Each finger of this air gripper is swung by a roller on a sliding crosshead. Origin at the pivot, X to the tip, Y toward the opposite finger.

- Pivot: 6 mm shaft in a bought 6 x 9 x 10 press bush, between cheeks 12.1 mm apart.
- Roller: 7 mm diameter, 6.2 long, in a fork with a 6.4 mm gap and 11.8 mm across. It moves along Y = 10 from X = -10.4 to 10.4.
- The finger is parallel at roller X = -9 and at least 90 degrees open at 10.4.
- From 95.5 N of roller pull along X it must give 2.28 N m up to 3 degrees open. Peak pull is 123.5 N.
- Jaws: 12 mm wide, on a face at Y = 5, M5 screws at X = 39 and 27; usable from either side.
- Walls stand at X = -18.5 and X = 18. The root should keep the nose covered while it swings.
- It must hook on after the roller is fitted.
- 12,000 a year.

The pull is small for the moment asked, so the roller has to act as a wedge. A straight slot at 17 degrees to X gives a lever of 9 / tan 17° + 10 = 39 mm when parallel and about 30 mm at 3 degrees: 2.8 N m before friction.

When parallel, the wedge force is 123.5 / sin 17° = 422 N. That calls for hardened 420, with the slot ground to 7.03 mm afterwards. Investment casting gives the curved, stepped root near its final form.

The root thins to 5.4 mm inside the fork, 0.5 mm clear a side. The prong behind the slot is 6 mm deep at the hub and sees 75 MPa. The slot runs out through the rim with a flared mouth, so the finger hooks over its roller. Between slot end and bush bore, 1.7 mm of metal remains.

A quarter-round web of 17 mm radius covers the nose and clears the front wall by 1 mm. The arm is 12 x 10 mm, with both M5 threads right through.

The model, in build123d:

```python
"""Finger."""

from math import acos, atan2, cos, degrees, radians, sin, sqrt
from build123d import *

LEAD_IN = 0.3
FINGER_LENGTH, FINGER_THICK, FINGER_WIDTH = 45, 10, 12
FINGER_EDGE_R, FINGER_TIP_R, FINGER_ROOT_R = 0.5, 1.2, 1
BOSS_R, BOSS_RAMP = 6, 6.5
SECTOR_R = 17  # the quarter round that shuts the nose at every angle
JAW_THREAD = 5
JAW_FIRST = 6
JAW_PITCH = 12
JAW_HOLES = [FINGER_LENGTH - JAW_FIRST, FINGER_LENGTH - JAW_FIRST - JAW_PITCH]
FINGER_BUSH_D = 9
TONGUE_THICK, TONGUE_HUB_R, TONGUE_BACK, TONGUE_ANGLE = 5.4, 5.8, 3, 75
STEP_R, STEP_ANGLE = 4.4, 112  # the full width ends clear of the crosshead's fork: round the slot's end, and at this angle on the rim
CAM_OFFSET = 10  # from a pivot to the line on which its roller runs
CAM_SLANT = 17  # of the straight slot against the piston's axis, when the fingers are parallel
CAM_OVERRUN = 0.4  # the slot goes so far past the roller's deepest place
CAM_MOUTH, CAM_FLARE = 15, 0.8  # from here to the rim the rear flank falls away, to lead the roller in
CAM_PLAY = 0.03  # ground after hardening; with the play of the roller on its pin and of the pivot, a parallel finger's tip is free by 0.18 each way
GRIP_LEAD = 9  # the rollers stand so far behind the pivots when the fingers are parallel
ROLLER_D = 7
SIDES = (1, -1)


def polar(radius, angle):
    return Vector(radius * cos(radians(angle)), radius * sin(radians(angle)))


def angle_of(vector):
    return degrees(atan2(vector.Y, vector.X))


CAM_WIDTH = ROLLER_D + CAM_PLAY
CAM_ASIDE = CAM_OFFSET * cos(radians(CAM_SLANT)) - GRIP_LEAD * sin(radians(CAM_SLANT))  # from the pivot to the slot's middle line
CAM_END = sqrt(CAM_OFFSET**2 - CAM_ASIDE**2) - CAM_OVERRUN


def cam_point(along, offset=0):
    """A point of the cam slot, measured outward from abreast of the pivot; offset is toward the front flank."""
    return polar(along, 180 - CAM_SLANT) + polar(CAM_ASIDE + offset, 90 - CAM_SLANT)


def cam_slot(width):
    """It runs out through the rim, so that the finger hooks over its roller."""
    with BuildSketch() as slot:
        SlotCenterPoint(cam_point(SECTOR_R), cam_point(CAM_END), width)
        Polygon(cam_point(CAM_MOUTH, -width / 2), cam_point(SECTOR_R), cam_point(SECTOR_R, -width / 2 - CAM_FLARE), align=None)
    return slot.sketch


def chamfered_hole(diameter, depth):
    CounterSinkHole(diameter / 2, diameter / 2 + LEAD_IN, depth, counter_sink_angle=90)


def facing(x, y, z, normal):
    return Plane((x, y, z), z_dir=normal).location


def finger_tongue():
    """The thin part of the root, which runs in the crosshead's fork"""
    back, front = Vector(-sqrt(SECTOR_R**2 - TONGUE_BACK**2), TONGUE_BACK), polar(SECTOR_R, TONGUE_ANGLE)
    with BuildPart() as tongue:
        with BuildSketch() as outline:
            with BuildLine():
                Polyline(back, (0, -TONGUE_BACK), front)
                RadiusArc(front, back, -SECTOR_R)
            make_face()
            fillet(outline.vertices().sort_by(Axis.X)[0], FINGER_ROOT_R)
        extrude(amount=TONGUE_THICK / 2, both=True)
        fillet([e for f in tongue.faces().filter_by(Plane.XY) for e in f.edges() if e.center().X < -1], FINGER_EDGE_R)
    return tongue.part


def finger_form():
    """The finger before its bore, cam slot and threads are cut."""
    half = FINGER_THICK / 2
    ramp_foot = Vector(BOSS_RAMP, -half)
    ramp_top = polar(BOSS_R, -degrees(atan2(half, BOSS_RAMP) + acos(BOSS_R / ramp_foot.length)))
    web_root = Vector(sqrt(SECTOR_R**2 - half**2), half)
    step_top, end = polar(SECTOR_R, STEP_ANGLE), cam_point(CAM_END)
    step_turn = end + polar(STEP_R, angle_of(step_top - end) - degrees(acos(STEP_R / (step_top - end).length)))
    step_foot = polar(TONGUE_HUB_R, angle_of(end) - degrees(acos((TONGUE_HUB_R**2 + end.length**2 - STEP_R**2) / (2 * TONGUE_HUB_R * end.length))))
    heel, tongue = Vector(-BOSS_R, 0), finger_tongue()
    with BuildPart() as finger:
        # Arm, boss and sector have the full width
        with BuildSketch() as outline:
            with BuildLine():
                Polyline(ramp_top, ramp_foot, (FINGER_LENGTH, -half), (FINGER_LENGTH, half), web_root)
                RadiusArc(web_root, step_top, -SECTOR_R)
                Line(step_top, step_turn)
                RadiusArc(step_turn, step_foot, STEP_R)
                ThreePointArc(step_foot, polar(TONGUE_HUB_R, angle_of(end)), heel)
                RadiusArc(heel, ramp_top, -BOSS_R)
            make_face()
            corners = [outline.vertices().sort_by_distance(p)[0] for p in (ramp_foot, web_root, step_top, step_foot, heel)]
            fillet(corners, FINGER_ROOT_R)
        extrude(amount=FINGER_WIDTH / 2, both=True)
        fillet(finger.edges().filter_by(Axis.Y).group_by(Axis.X)[-1], FINGER_TIP_R)
        seat_edges = finger.edges().filter_by(Axis.Z).group_by(Axis.X)[-1]
        side_edges = [e for f in finger.faces().filter_by(Plane.XY) for e in f.edges() if e.bounding_box().size.X > 1e-3]
        fillet([*seat_edges, *side_edges, *[e for e in finger.edges().filter_by(GeomType.CIRCLE) if e.center().X > FINGER_LENGTH - FINGER_TIP_R]], FINGER_EDGE_R)
        add(tongue)
        level = [e for e in finger.edges() if e.bounding_box().size.Z < 1e-3 and abs(abs(e.center().Z) - TONGUE_THICK / 2) < 1e-3]
        fillet([e for e in level if e.center().X > -SECTOR_R / 2], FINGER_EDGE_R)
    return finger.part


form, slot = finger_form(), cam_slot(CAM_WIDTH)
with BuildPart() as finger:
    add(form)
    extrude(slot, FINGER_WIDTH / 2, both=True, mode=Mode.SUBTRACT)
    with Locations(*[facing(0, 0, s * FINGER_WIDTH / 2, (0, 0, s)) for s in SIDES]):
        chamfered_hole(FINGER_BUSH_D, FINGER_WIDTH / 2)
    with Locations(*[facing(x, s * FINGER_THICK / 2, 0, (0, s, 0)) for x in JAW_HOLES for s in SIDES]):
        chamfered_hole(JAW_THREAD, FINGER_THICK / 2)

result = finger.part
```
